- Covers a spinning wet brush, keeps spray off the machine behind it, and ties the spray pipe to the head's beam.
- Datum: brush axis at mid-length; y rearward, z up.
- Brush: 140 mm diameter, 1,090 mm core.
- Spray pipe, aluminium: 25 mm diameter, 1,154 mm long, centre at y −82, z 80. At mid-length a boss with a 23 mm weld bead stands up from it.
- Beam, aluminium: 40 mm square, 1,129 mm long, centre at y 94, z 42.
- Ribs: four upright 3 mm aluminium plates, 184 and 552 mm to either side of mid-length. They stand on the beam and reach forward under the cover to y −64.
- Side arms: 9.5 mm plates against the beam's ends. Their top edges rise rearward and reach z 71 at y 94 and z 79 at y 116.
- A handle on top, feet 120 mm apart, M5 threads, lifts the 11 kg head.
- Outdoors, always wet. 300 a year.

Stiffened by the ribs, one sheet can be cover and tie at once. I laser-cut it from 1.9 mm aluminium 5052-H32 and fold it twice with a 3 mm inside radius. It is then welded to pipe, beam and ribs and powder-coated with them.

From the pipe it rises 10° to a ridge at y = 38, then falls 30° and turns down over the beam's rear face, lapping it by 12 mm. Water runs off both slopes. The underside stays at least 105 mm from the brush axis, 35 mm clear of the bristles.

The sheet is as long as the pipe, 1,154 mm. The side arms would cut through its rear part, so that part is notched to 1,128 mm and fits between them with 0.5 mm at each end. A notch 24 mm wide in the front edge clears the boss's weld bead. Two 5.5 mm holes 120 mm apart, 41 mm behind the ridge, take the handle's screws.

CAD program (CadQuery, mm):

```python
"""Hood. x runs rearward, y up and z along the brush; the origin is at mid-length, 70 mm below the brush axis."""

import math
import cadquery as cq

SHEET = 1.9
CLEAR = {3: 3.4, 4: 4.5, 5: 5.5, 6: 6.6}
ARM_X = 564.5
PIPE_D, PIPE_Y, PIPE_Z, HOOD_L = 25, -82, 150, 1154
BEAD_D = 23
BEAM = 40
BEAM_Y = 94
BEAM_Z = 112
HOOD_RISE, HOOD_RIDGE_Y = 10, 38
HOOD_FALL, HOOD_LAP, HOOD_BEND_R, HOOD_NOTCH = 30, 12, 3, 66  # the rear slope comes down on the beam, between the arms


def heading(angle):
    """The unit vector at that angle from x, in the plane of the section."""
    return cq.Vector(math.cos(math.radians(angle)), math.sin(math.radians(angle)), 0)


HOOD_FRONT = cq.Vector(PIPE_Y, PIPE_Z, 0) + heading(90 + HOOD_RISE) * (PIPE_D / 2 + SHEET)
HOOD_RIDGE = HOOD_FRONT + cq.Vector(1, math.tan(math.radians(HOOD_RISE)), 0) * (HOOD_RIDGE_Y - HOOD_FRONT.x)
HOOD_REAR = HOOD_RIDGE + cq.Vector(1, -math.tan(math.radians(HOOD_FALL)), 0) * (BEAM_Y + BEAM / 2 + SHEET - HOOD_RIDGE_Y)
HOOD_LINE = [HOOD_FRONT, HOOD_RIDGE, HOOD_REAR, cq.Vector(HOOD_REAR.x, BEAM_Z + BEAM / 2 - HOOD_LAP, 0)]
HOOD_HANDLE = HOOD_RIDGE + heading(-HOOD_FALL) * 41
HANDLE_SPAN = 120


def back_of(line):
    """The other face of a folded sheet whose metal lies to the right of line."""
    runs = [(b - a).normalized() for a, b in zip(line, line[1:])]
    normals = [cq.Vector(d.y, -d.x, 0) for d in runs]
    return [p + (m + n) * (SHEET / (1 + m.dot(n))) for p, m, n in zip(line, normals[:1] + normals, normals + normals[-1:])]


face = [p.toTuple() for p in HOOD_LINE]
back = [p.toTuple() for p in back_of(HOOD_LINE)]

hood = (
    cq.Workplane("XY")
    .polyline([p[:2] for p in face + back[::-1]])
    .close()
    .extrude(HOOD_L / 2, both=True)
)

# both bends turn down, so the upper face is the outside
for outer, inner in zip(face[1:-1], back[1:-1]):
    hood = hood.edges(cq.selectors.NearestToPointSelector(outer)).fillet(HOOD_BEND_R + SHEET)
    hood = hood.edges(cq.selectors.NearestToPointSelector(inner)).fillet(HOOD_BEND_R)

# notch round the inlet boss
inlet_notch = (
    cq.Workplane(cq.Plane(HOOD_FRONT.toTuple(), (0, 0, 1), heading(90 + HOOD_RISE).toTuple()))
    .slot2D(BEAD_D + 6, BEAD_D + 1, 90)
    .extrude(-SHEET)
)

handle_holes = (
    cq.Workplane(cq.Plane(HOOD_HANDLE.toTuple(), (0, 0, 1), heading(90 - HOOD_FALL).toTuple()))
    .rarray(HANDLE_SPAN, 1, 2, 1)
    .circle(CLEAR[5] / 2)
    .extrude(-SHEET)
)

# notches for the arms
arm_notches = (
    cq.Workplane(cq.Plane(HOOD_RIDGE.toTuple(), heading(-HOOD_FALL).toTuple(), heading(90 - HOOD_FALL).toTuple()))
    .center(HOOD_NOTCH + BEAM, 0)
    .rarray(1, HOOD_L, 1, 2)
    .rect(BEAM * 2, HOOD_L - 2 * ARM_X + 1)
    .extrude(-BEAM * 2)
)

result = hood.cut(inlet_notch).cut(handle_holes).cut(arm_notches)
```
